- Body of a camping mug that is also a small pot; everything else hangs on it.
- Heights count from the underside of the base.
- Outside, two titanium hinge straps, 10 mm high and curved to a 40 mm radius, lie on the wall, centred at 35.4 and 72.8 mm. Each has two hinges; each upper hinge pulls outward with 8.6 N. The wall may not be pierced.
- A loose lid drops into the mouth. Its plug is 78.6 mm across where it passes the mouth and reaches 6.2 mm below the rim. Its rolled edge, 2.4 mm thick on an 83.6 mm circle, rests on the rim.
- 400 ml of water must stay clear of the lid.
- Stove supports touch the base within a 60 mm circle.
- Open flame, acid drinks, sand scouring; no coating. Lips touch the rim.
- At most 60 g.
- 50,000 a year.

Flame, acid and scouring without a coating, at 60 g, point to titanium grade 2. In 0.4 mm sheet the cup weighs about 54 g.

The straps set the outside radius at 40 mm, so the mouth is 79.2 mm and the lid's plug has 0.6 mm of play. At 98 mm high, the cup holds 449 ml up to the lid, 49 ml more than asked.

It is drawn from one disc in three stages with anneals between, so there is no seam to leak; 50,000 a year pays for the dies. The heel radius of 6 mm is 15 thicknesses, gentle for drawing, and leaves the base flat to 68 mm, beyond the stove's 60 mm.

The rim is rolled outward through 305° into a hollow 3 mm bead. It stiffens the mouth, carries the lid's edge, and tucks the cut edge underneath, away from the lips. The wall below stays plain, so the straps can be spot welded on, with one electrode inside.

The model, in CadQuery:

```python
"""Cup."""

import math

import cadquery as cq

WALL = 0.4  # sheet thickness
CUP_R = 40
CUP_H = 98
HEEL_R = 6  # round a flat base
BEAD_R = 1.5
BEAD_CURL = 305  # hollow, with the cut edge tucked under

heel_x = CUP_R - HEEL_R
bead_x = CUP_R - WALL + BEAD_R
bead_z = CUP_H - BEAD_R


def heel_point(radius):
    """Middle of the heel arc."""
    d = radius * math.sqrt(0.5)
    return (heel_x + d, HEEL_R - d)


def bead_point(radius, curl):
    """Point on the bead, curled outward from the top of the wall."""
    a = math.radians(180 - curl)
    return (bead_x + radius * math.cos(a), bead_z + radius * math.sin(a))


result = (
    cq.Workplane("XZ")
    # outside of the cup
    .moveTo(0, 0)
    .lineTo(heel_x, 0)
    .threePointArc(heel_point(HEEL_R), (CUP_R, HEEL_R))
    .lineTo(CUP_R, bead_z)
    # bead, round to the cut edge and back
    .threePointArc(bead_point(BEAD_R - WALL, BEAD_CURL / 2), bead_point(BEAD_R - WALL, BEAD_CURL))
    .lineTo(*bead_point(BEAD_R, BEAD_CURL))
    .threePointArc(bead_point(BEAD_R, BEAD_CURL / 2), (CUP_R - WALL, bead_z))
    # inside of the cup
    .lineTo(CUP_R - WALL, HEEL_R)
    .threePointArc(heel_point(HEEL_R - WALL), (heel_x, WALL))
    .lineTo(0, WALL)
    .close()
    .revolve(360, (0, 0, 0), (0, 1, 0))
)
```
